When a robot is rammed, its 95 g battery pack pulls away from its contacts with about 4 N. This part must hold the pack in, let it click home when pushed, and release it with one fingertip. The datum is the top edge of the pack's outer end, where it slides out; the pack is 20.5 mm high. A 1.9 mm deck plate lies 7 mm above the pack's top, and its edge is 12.7 mm beyond the pack's end. The plate has two 2.4 mm holes for screws from above, 42.3 and 50.3 mm back from the pack's end, both 4.5 mm off the pack's centre line towards the robot's rear. The part should also keep the pack from lifting. It works several times on a match day, indoors; 20 are needed a year.

One springy piece can hold, click and release, so I print it solid in PETG, which bends without cracking. It is printed on its side, so the layers run along the arm and don't peel apart.

A root block is screwed under the plate. From it a 2.6 mm thick, 20 mm wide arm runs 39.5 mm to a barb that drops 2.2 mm behind the pack. Lifting the barb clear strains the arm's root by 3 x 2.6 x 2.2 / (2 x 39.5²) = 0.55% and takes about 6 N, which a fingertip manages. A 1.5 mm radius eases that root.

The barb's inner face is upright, so a pull doesn't lift it. Its outer side is a 28° ramp, which the incoming pack pushes up. The tip runs on to 2 mm inside the plate's edge as a finger tab. Beside the barb, a pad 0.1 mm above the pack keeps it down.

The part in build123d (millimetres):

```python
"""Battery latch. Its pad keeps the pack down, and its barb keeps it on the contacts.

x points the way the pack slides out, y to the robot's rear and z up. The origin is the robot's:
the top edge of the pack's outer end lies at x = 33.3, z = 34, and the pack's centre line at y = 49.5.
"""

from math import radians, tan
from build123d import *

PLATE = 1.9
FLOOR_Z, BAY_HEIGHT = 10, 31  # top of the bottom plate; room between the plates
DECK_Z = FLOOR_Z + BAY_HEIGHT + PLATE
PACK_LENGTH = 70.8
PACK_HEIGHT = 20.5
PACK_X = -37.5
SHOE_BASE = 3
LINER = 0.5
PACK_LIFT = SHOE_BASE + LINER
PACK_Z = FLOOR_Z + PACK_LIFT
PACK_END = PACK_X + PACK_LENGTH
LATCH_Y, LATCH_WIDTH, LATCH_ROOT, LATCH_TIP_X, LATCH_SCREW_X, LATCH_PILOT = 54, 20, (-20, -6), 44, (-17, -9), 1.8
LATCH_THICK = 2.6
LATCH_TIP = 1.7
LATCH_GAP = 0.8
LATCH_PAD = 6
LATCH_BARB = 2.2
LATCH_LAND = 1
LATCH_RAMP = 28
LATCH_HOLES = [(x, LATCH_Y) for x in LATCH_SCREW_X]


def rounded_outline(corners):
    """A face through corners (x, y, radius)."""
    with BuildSketch() as outline:
        Polygon(*[c[:2] for c in corners], align=None)
        for x, y, r in corners:
            if r:
                fillet(outline.vertices().sort_by_distance((x, y, 0))[0], r)
    return outline.sketch


PACK_TOP, UNDER_DECK_Z = PACK_Z + PACK_HEIGHT, DECK_Z - PLATE
LATCH_Z, BARB_X = PACK_TOP + LATCH_GAP, PACK_END + 0.2

pad_x, pad_z, barb_z, top = BARB_X - LATCH_PAD, PACK_TOP + 0.1, PACK_TOP - LATCH_BARB, LATCH_Z + LATCH_THICK
ramp_x = BARB_X + LATCH_LAND + (LATCH_Z - barb_z) / tan(radians(LATCH_RAMP))
side = rounded_outline([(LATCH_ROOT[0], UNDER_DECK_Z, 0), (LATCH_ROOT[0], LATCH_Z, 0), (pad_x - 2, LATCH_Z, 0), (pad_x, pad_z, 0), (BARB_X, pad_z, 0), (BARB_X, barb_z, 0),
                        (BARB_X + LATCH_LAND, barb_z, 0), (ramp_x, LATCH_Z, 0), (LATCH_TIP_X, LATCH_Z, 0.6), (LATCH_TIP_X, LATCH_Z + LATCH_TIP, 0.6), (BARB_X, top, 0),
                        (LATCH_ROOT[1], top, 1.5), (LATCH_ROOT[1], UNDER_DECK_Z, 0)])
with BuildPart() as latch:
    with BuildSketch(Plane.XZ.offset(-LATCH_Y)):
        add(side)
    extrude(amount=LATCH_WIDTH / 2, both=True)
    with Locations(*[(x, y, UNDER_DECK_Z) for x, y in LATCH_HOLES]):
        Hole(LATCH_PILOT / 2)

result = latch.part
```
